Lead outlet for the encoder of a small servo motor. Three motor sizes use it: 60,000 a year.

- Datum: middle of a machined flat on the encoder's cover, y toward the shaft, z up.
- Two M2 threads at x = ±9.5, y = 0.
- Five thin wires come up through a 4.2 × 9 mm opening near the middle and must turn toward the shaft inside the cap.
- Gasket: flat rubber, 1 mm thick, notched round the screws.
- Lead: 6 mm, in a moulded-on grommet whose sleeve is 9.1 mm across and 4.3 mm long, with a bead at its inner end.
- In front, from y = 16, stands another cap. Its roof is 5 mm above the flat there and climbs at 32°. The lead must get over it.
- Top no higher than 23 mm. IP67.

The lead has to leave above the cap in front, so the outlet's height comes first. At 10.3 mm the underside of the lead is 7.3 mm up, 2.3 mm over the other roof's edge; from there it can bend upward. That makes a small tower, 14 × 16 mm and 17 mm high, with 15.4 mm inside for the wires to turn.

It is moulded in PBT-GF30, with 1.6 mm walls and 1° draft so that it leaves the mould. A slide forms the outlet.

- Two ears, 5.2 mm high, take the screws at the sides, outside the room with the wires.
- Feet 0.8 mm high under the screws stop the gasket at 20 % squeeze.
- A 12 mm nose stands out 2.5 mm and gives the grommet 4.1 mm of bore. At 8.6 mm it squeezes the sleeve by 0.25 mm all round; the bead inside holds against a pull.

The model, in OpenSCAD:

```openscad
// Encoder cap.

$fn = 96;
eps = 0.01;

MOULD_DRAFT = 1;
CLEARANCE = 2.4;  // hole for the M2 screw
ENCODER_CAP = [14, 16, 17];
ENCODER_LEAD_H = 10.3;
ENCODER_CAP_SCREW_X = 9.5;
CAP_WALL = 1.6;
CAP_FOOT = 0.8;
CAP_LUG = 5.2;
BOSS_D = 12;
BOSS_OUT = 2.5;
GROMMET_D = 8.6;

x = ENCODER_CAP[0] / 2;
y = ENCODER_CAP[1] / 2;
top = ENCODER_CAP[2];

function slope(depth, degrees) = depth * tan(degrees);

module at_corners(x, y) {
    for (u = [-x, x], v = [-y, y])
        translate([u, v, 0]) children();
}

// The drafted outer shell, with its top edge rounded.
module shell(corner = 1.5, round = 1) {
    steps = 24;
    arc_r = corner - slope(top - round - CAP_FOOT, MOULD_DRAFT) - round / cos(MOULD_DRAFT);
    arc = [for (i = [0:steps])
        let (a = MOULD_DRAFT + (90 - MOULD_DRAFT) * i / steps)
        [arc_r + round * cos(a), top - round + round * sin(a)]];
    hull()
        at_corners(x - corner, y - corner)
            rotate_extrude()
                polygon(concat([[0, CAP_FOOT], [corner, CAP_FOOT]], arc, [[0, top]]));
}

module lugs(corner = 3) {
    h = CAP_LUG - CAP_FOOT;
    hull()
        at_corners(ENCODER_CAP_SCREW_X + 2.5 - corner, y - 0.5 - corner)
            translate([0, 0, CAP_FOOT])
                cylinder(h = h, r1 = corner, r2 = corner - slope(h, MOULD_DRAFT));
}

// The round nose that the lead leaves by; its flanks run down to the cap's foot.
module lead_boss(front, height) {
    r = BOSS_D / 2;
    face = front + BOSS_OUT;
    difference() {
        translate([0, face + eps, 0])
            rotate([90, 0, 0])
                linear_extrude(BOSS_OUT + 1 + eps) {
                    polygon([[-r - 0.2, CAP_FOOT], [r + 0.2, CAP_FOOT], [r, height], [-r, height]]);
                    translate([0, height]) circle(r);
                }
        rotate([90, 0, 90])
            linear_extrude(4 * r, center = true)
                polygon([
                    [face, CAP_FOOT - 1], [face + 1, CAP_FOOT - 1], [face + 1, 30],
                    [face - slope(30, 0.6), 30], [face, CAP_FOOT]
                ]);
    }
}

module grommet_bore(front, height) {
    translate([0, front - CAP_WALL - 1, height])
        rotate([-90, 0, 0])
            cylinder(h = CAP_WALL + BOSS_OUT + 2, r1 = GROMMET_D / 2 - 0.05, r2 = GROMMET_D / 2 + 0.05);
}

module cavity() {
    h = top - CAP_WALL - CAP_FOOT;
    low = [x - CAP_WALL, y - CAP_WALL] + slope(eps, MOULD_DRAFT) * [1, 1];
    high = [x - CAP_WALL, y - CAP_WALL] - slope(h, MOULD_DRAFT) * [1, 1];
    translate([0, 0, CAP_FOOT - eps])
        linear_extrude(h + eps, scale = [high[0] / low[0], high[1] / low[1]])
            square(2 * low, center = true);
}

module encoder_cap() {
    difference() {
        union() {
            shell();
            lugs();
            lead_boss(y, ENCODER_LEAD_H);
            for (u = [-1, 1] * ENCODER_CAP_SCREW_X)
                translate([u, 0, 0]) cylinder(h = CAP_FOOT + eps, r = 2.2);
        }
        for (u = [-1, 1] * ENCODER_CAP_SCREW_X)
            translate([u, 0, -eps]) cylinder(h = CAP_LUG + 2 * eps, d = CLEARANCE);
        cavity();
        grommet_bore(y, ENCODER_LEAD_H);
    }
}

encoder_cap();
```
